- Middle section of a small servo's case. It joins two end covers and carries the motor's heat to the outside, about 3 W for good.
- Datum: lower end z = 0, x and y from the case's centre. The covers' rims stand 22.2 mm apart and measure 40 x 20 mm.
- From below: a cover lip of 37.8 x 18.2 mm, up to 2.9 mm high, and a circuit board 18.1 mm wide, from x −18.85 to 3.6, whose top lies at z = 3.4.
- From above: a deck of 37.8 x 18.2 mm whose floor ends at z = 18.1 and which bears at z = 18.0. A sensor and its screws hang under it, within x −16 to −3.5 and y ±8.5.
- Motor: 16 mm can, upright at x = 10.4, passing right through below the deck. Heat-conducting paste is available.
- Four 2 mm screws at x ±17.7, y ±7.8 run the full height.
- Must pass a bracket opening of 41 x 20.5 mm. Dry indoor use, handled.
- 50,000 a year.

Heat decides the material: 3 W has to cross from the can to the outside, so the sleeve is aluminium 6063. Everything except its ends is one constant section, so it is extruded, sawn, milled to a height of 22.2 mm and anodised.

- The section is 39.6 x 20 mm with walls of 1.2 and 1.3 mm. Shallow channels, 2.3 mm across, pass the screws.
- A curved seat wraps the motor over 256°. It is extruded with 0.25 mm of stock and bored to 16.2 mm, which leaves a 0.1 mm film for the paste. The seat is open toward the near end wall, where there is no depth for it.
- Rebates of 38 x 18.4 mm, 3.4 mm deep below and 4.2 mm above, take lip, board and deck with 0.1 to 0.15 mm a side. They leave 0.8 mm of wall and a narrow ledge to clamp against.
- The upper mouth has a 0.3 mm chamfer to lead the deck in.

The model, in FreeCAD:

```python
"""Sleeve."""

import math
import FreeCAD as App
import Part
from FreeCAD import Vector

CASE_W = 20
SLEEVE_H = 22.2
LEAD_IN = 0.3
SCREW_X, SCREW_Y = 17.7, 7.8
SCREW_CLEAR_D = 2.3
CORNERS = [(sx * SCREW_X, sy * SCREW_Y) for sx in (-1, 1) for sy in (-1, 1)]
OUTPUT_X = -9.7
LAST_CENTRES = 10.8
FIRST_CENTRES = 9.3
CENTRE_X = OUTPUT_X + LAST_CENTRES
MOTOR_X = CENTRE_X + FIRST_CENTRES
SLEEVE_L, SLEEVE_R = 39.6, 1.6
BORE_L, BORE_W = 37.2, 17.4
SEAT_D, SEAT_STOCK, SEAT_WALL, SEAT_OPEN, SECTION_R = 16.2, 0.25, 1.3, 52, 0.4  # bored seat, open over twice that angle; the deck alone locates the motor, and paste fills the gap
REBATE_L, REBATE_W, REBATE_R = 38, 18.4, 1.6
UPPER_REBATE, LOWER_REBATE = 4.2, 3.4
Z = Vector(0, 0, 1)


def polar(radius, angle):
    return radius * math.cos(angle), radius * math.sin(angle)


def seat(d, mouth, floor, x=0, lead_in=LEAD_IN):
    """A round hole from z = mouth down to z = floor, with a lead-in."""
    bore = Part.makeCylinder(d / 2, mouth - floor, Vector(x, 0, floor))
    cone = Part.makeCone(d / 2, d / 2 + lead_in, lead_in, Vector(x, 0, mouth - lead_in))
    # The seam lies in the open side of the seat
    return bore.fuse(cone).rotated(Vector(x, 0, 0), Z, 30)


def rounded(length, width, radius, z0, z1):
    """A block with round corners from z0 to z1."""
    block = Part.makeBox(length, width, z1 - z0, Vector(-length / 2, -width / 2, z0))
    return block.makeFillet(radius, [e for e in block.Edges if e.BoundBox.ZLength > 0.1])


def sleeve_section():
    """The extruded section: a tube with a channel for each screw and a curved seat for the motor."""
    centre = Vector(MOTOR_X, 0, 0)
    motor_seat = Part.makeCylinder(SEAT_D / 2 + SEAT_WALL, SLEEVE_H, centre)
    motor_seat = motor_seat.cut(Part.makeCylinder(SEAT_D / 2 - SEAT_STOCK, SLEEVE_H, centre))
    ends = [centre + Vector(*polar(CASE_W, math.radians(side * SEAT_OPEN)), 0) for side in (-1, 1)]
    opening = Part.Face(Part.makePolygon([centre] + ends + [centre]))
    motor_seat = motor_seat.cut(opening.extrude(Vector(0, 0, SLEEVE_H)))

    hollow = Part.makeBox(BORE_L, BORE_W, SLEEVE_H, Vector(-BORE_L / 2, -BORE_W / 2, 0))
    channels = []
    for x, y in CORNERS:
        channel = Part.makeCylinder(SCREW_CLEAR_D / 2, SLEEVE_H, Vector(x, y, 0))
        # The seam faces the middle of the sleeve
        channels.append(channel.rotated(Vector(x, y, 0), Z, 180 if x > 0 else 0))
    hollow = hollow.multiFuse(channels).removeSplitter().cut(motor_seat)

    section = rounded(SLEEVE_L, CASE_W, SLEEVE_R, 0, SLEEVE_H).cut(hollow).removeSplitter()
    edges = [
        e for e in section.Edges
        if e.BoundBox.ZLength > SLEEVE_H - 0.01
        and 0 < e.CenterOfMass.x < SCREW_X - 1
        and math.hypot(e.CenterOfMass.x - MOTOR_X, e.CenterOfMass.y) < SEAT_D / 2 + SEAT_WALL + 0.01
    ]
    return section.makeFillet(SECTION_R, edges)


sleeve = sleeve_section()
sleeve = sleeve.cut(seat(SEAT_D, SLEEVE_H - UPPER_REBATE, 0, MOTOR_X))
# Rebates for the board with the bottom cover's lip, and for the deck
sleeve = sleeve.cut(rounded(REBATE_L, REBATE_W, REBATE_R, 0, LOWER_REBATE))
sleeve = sleeve.cut(rounded(REBATE_L, REBATE_W, REBATE_R, SLEEVE_H - UPPER_REBATE, SLEEVE_H))
# Lead-in of the upper rebate, from a block that stands out above the sleeve
lead_in = rounded(REBATE_L + 2 * LEAD_IN, REBATE_W + 2 * LEAD_IN, REBATE_R + LEAD_IN, SLEEVE_H - LEAD_IN, SLEEVE_H + 1)
lead_in = lead_in.makeChamfer(LEAD_IN, [e for e in lead_in.Edges if e.CenterOfMass.z < SLEEVE_H - LEAD_IN + 0.01])
sleeve = sleeve.cut(lead_in).removeSplitter()

result = sleeve
Part.show(result)
```
